- Turns the elbow of a small robot: it takes torque from a shaft and pushes a link.
- Datum: the shaft's axis, at the crank's face toward the link.
- Shaft 25 mm, with an 8 × 7 × 16 round-ended key, 3 mm of which stands out. No play is allowed, since the arm must repeat to 0.1 mm.
- Link pin: 12 mm, 80 from the shaft, seated 10 deep from the link's side. An M6 screw draws it up with 11 kN from the other side, on a hardened washer 17 across and 3 thick. A plastic cap, 2 thick with a 24 mm spigot, closes that hole.
- The link runs 2 in front of the datum face; a leg of the arm stands 23 behind it.
- A 16 mm rubber pad meets one flank at the end of travel, and can be set square to it.
- Peak torque 113 N m, both ways. 300 a year.

The key decides the material. At 12.5 mm radius, 113 N m is 9.0 kN, and the key's straight part bears on 8 × 3 mm: about 380 MPa. That is above the yield of 6061 and below that of 7075-T6, so I mill the crank from 7075 plate.

The hub is 56 across, the lug 32, with straight flanks between them; the pad needs a plain flat to meet. At 20 thick, the crank leaves 3 to the arm's leg, of which the cap takes 2.

A key alone would rattle. The hub is slit by 2 mm on the side away from the lug, and an M5 screw across the slit closes it on the shaft. The screw's seat is milled flat, so the drill starts square.

In the lug, 10.5 mm of metal stays under the washer. On its ring from 12 to 17 mm, 11 kN gives 97 MPa, which the alloy stands. The keyway is broached.

The part in OpenSCAD (millimetres):

```openscad
// Crank.

$fn = 96;
eps = 0.01;

CRANK_RADIUS = 80;
LEAD_IN = 0.5;
PITCH = 0.8;  // M5
CLEARANCE = 5.5;
COUNTERBORE = 9.5;
BEARING_BORE = 12;  // 6901
BEARING_OUTSIDE = 24;
JOURNAL = 25;
KEY_W = 8;  // DIN 6885 A: width, height, depth of its seat
KEY_H = 7;
KEY_DEPTH = 4;
CRANK_HUB_R = 28;
LUG_R = 16;
LUG_T = 20;
CLAMP_X = 19.5;
SLIT = 2;
LINK_PIN_DEPTH = 10.5;
LINK_WASHER_D = 17;
CLAMP_SEAT = 8;
CLAMP_BACK = 25;
KEYWAY_TO = JOURNAL / 2 + KEY_H - KEY_DEPTH + 0.3;

// A seat with a lead-in, with its mouth at z = 0
module bore(d, depth) {
    r = d / 2;
    rotate_extrude()
        polygon([
            [0, eps], [r + LEAD_IN + eps, eps], [r, -LEAD_IN],
            [r, -depth], [0, -depth]
        ]);
}

// A blind tapped hole, with its mouth at z = 0
module tap(d, pitch, depth) {
    r = d / 2;
    core = (d - pitch) / 2;
    rotate_extrude()
        polygon([
            [0, eps], [r, eps], [r, -depth], [core, -depth],
            [core, -depth - 2 * pitch],
            [0, -depth - 2 * pitch - 0.6 * core]
        ]);
}

// Side view, sketched in (x, z)
module crank_profile() {
    difference() {
        hull() {
            circle(CRANK_HUB_R);
            translate([-CRANK_RADIUS, 0]) circle(LUG_R);
        }
        translate([0, -SLIT / 2]) square([CRANK_HUB_R + 1, SLIT]);
        translate([-KEY_W / 2, 0]) square([KEY_W, KEYWAY_TO]);
    }
}

// For the link pin: its seat from the link's side (y = 0), and the room for washer, screw and cap from the other side.
module lug_cuts() {
    translate([-CRANK_RADIUS, 0, 0])
        rotate([-90, 0, 0])
            bore(BEARING_BORE, LINK_PIN_DEPTH + 1);
    translate([-CRANK_RADIUS, -LUG_T, 0])
        rotate([90, 0, 0]) {
            bore(BEARING_OUTSIDE, 4);
            translate([0, 0, -(LUG_T - LINK_PIN_DEPTH)])
                cylinder(r = LINK_WASHER_D / 2 + 0.5, h = LUG_T - LINK_PIN_DEPTH + 1);
        }
}

module clamp_cuts() {
    // The clamp screw's seat is milled open to the rear, so that the drills start on a flat
    hull()
        for (x = [CLAMP_X, CRANK_HUB_R])
            translate([x, -LUG_T / 2, -CRANK_HUB_R - 1])
                cylinder(d = COUNTERBORE, h = CRANK_HUB_R + 1 - CLAMP_SEAT);
    translate([CLAMP_X, -LUG_T / 2, -CLAMP_SEAT - eps])
        cylinder(d = CLEARANCE, h = CLAMP_SEAT - SLIT / 2 + 2 * eps);
    translate([CLAMP_X, -LUG_T / 2, SLIT / 2])
        rotate([180, 0, 0])
            tap(5, PITCH, 13);
}

module crank() {
    difference() {
        rotate([90, 0, 0])
            linear_extrude(LUG_T)
                crank_profile();
        rotate([-90, 0, 0])
            bore(JOURNAL, LUG_T + 1);
        lug_cuts();
        clamp_cuts();
    }
}

crank();
```
